Inside a camera adapter, this part holds a 20 mm achromat and slides 2.5 mm each way in a 24.5 mm anodised aluminium tube, thinly greased. Its datum is the axis of a radial steel pin, 2.5 x 8 mm, which is fixed in it, passes through a 2.7 mm slot in the tube, ends 17 mm from the adapter's axis and is pushed lengthwise there with about 1 N: the lens's front face, of 46.5 mm radius, must rest 2.5 mm above that datum on a 16 mm circle, a threaded retainer (M21 x 0.5, 3 mm high) starts at 8 mm, and at mid travel the tube runs from 19.6 mm below to 15.2 mm above. Light 14 mm wide passes through, trapped air must escape, and the yearly need is 3,000.

A push 16 mm off the axis could jam a short slider. With friction of 0.2 it needs more than 2 x 0.2 x 16 = 6.4 mm of guidance, so a length of 20 mm is ample. The diameter is 24.45 mm, for 0.05 mm of play.

Brass C360 slides well in an anodised bore and takes the fine thread cleanly. It weighs about 35 g. It is turned, with lens seat and sliding face in one chucking so that the lens stays centred, and then blackened.

The lens sits in a 20.05 mm bore with a lead-in, on the edge of a 16 mm aperture. A relief parts that bore from the retainer's thread.

A flat 11.9 mm from the axis runs the full length. It lets air past and keeps the sliding face off the slot's edges. The pin's hole starts there, 2.49 mm across for a press fit and 3.2 mm deep, which leaves 0.7 mm of metal before the light path. Its floor must be milled flat, as drawn: the point of a 2.4 mm twist drill is 0.7 mm long and would break through.

The model, in CadQuery:

```python
"""Lens carrier. Heights start at its foot, 8.5 mm below the pin's axis, which is the brief's datum."""

import cadquery as cq

EDGE = 0.2                                      # break on turned edges
LEAD_IN = 0.5                                   # chamfer round the foot, which enters the tube first
PLAY = 0.05                                     # taken off the carrier for its fit in the tube, and added to the lens's bore
CLEAR = 0.2                                     # between pieces that only pass each other
BORE = 24.5
JOURNAL_D = 31                                  # guide tube
CAM_DEPTH = 1.7
LENS_D = 20
APERTURE = 16
CARRIER_H, LENS_SEAT, LENS_LEAD_IN = 20, 11, 0.3
FLAT_AT = 11.9                                  # a flat lets air past the carrier and clears the slot's edges
CELL_D = 21
CELL_L = 4.5
CELL_RELIEF = 0.8
FOLLOWER_D, FOLLOWER_L = 2.5, 8
FOLLOWER_AT = 8.5                               # above the carrier's foot
TIGHT, REAMER_ROOM = 0.01, 0.3                  # the holes are so much smaller and deeper
FOLLOWER_X = JOURNAL_D / 2 + CAM_DEPTH - CLEAR - FOLLOWER_L

d, thread_z, relief = BORE - PLAY, CARRIER_H - CELL_L, CELL_D + EDGE
lens_bore, lens_mouth = LENS_D + PLAY, thread_z - CELL_RELIEF

carrier = (
    cq.Workplane("XZ")
    .polyline([
        (APERTURE / 2 + EDGE, 0),
        (d / 2 - LEAD_IN, 0), (d / 2, LEAD_IN),
        (d / 2, CARRIER_H - EDGE), (d / 2 - EDGE, CARRIER_H),
        (CELL_D / 2, CARRIER_H), (CELL_D / 2, thread_z),
        (relief / 2, thread_z), (relief / 2, lens_mouth),
        (lens_bore / 2 + LENS_LEAD_IN, lens_mouth), (lens_bore / 2, lens_mouth - LENS_LEAD_IN),
        (lens_bore / 2, LENS_SEAT), (APERTURE / 2, LENS_SEAT),
        (APERTURE / 2, EDGE),
    ])
    .close()
    .revolve(360, (0, 0, 0), (0, 1, 0))
)

flat = cq.Workplane("YZ", origin=(FLAT_AT, 0, 0)).rect(2 * BORE, 3 * CARRIER_H).extrude(BORE)
carrier = carrier.cut(flat)

carrier = (
    carrier.copyWorkplane(cq.Workplane("YZ", origin=(FLAT_AT, 0, 0)))
    .pushPoints([(0, FOLLOWER_AT)])
    .hole(FOLLOWER_D - TIGHT, FLAT_AT - FOLLOWER_X + REAMER_ROOM)
)

result = carrier
```
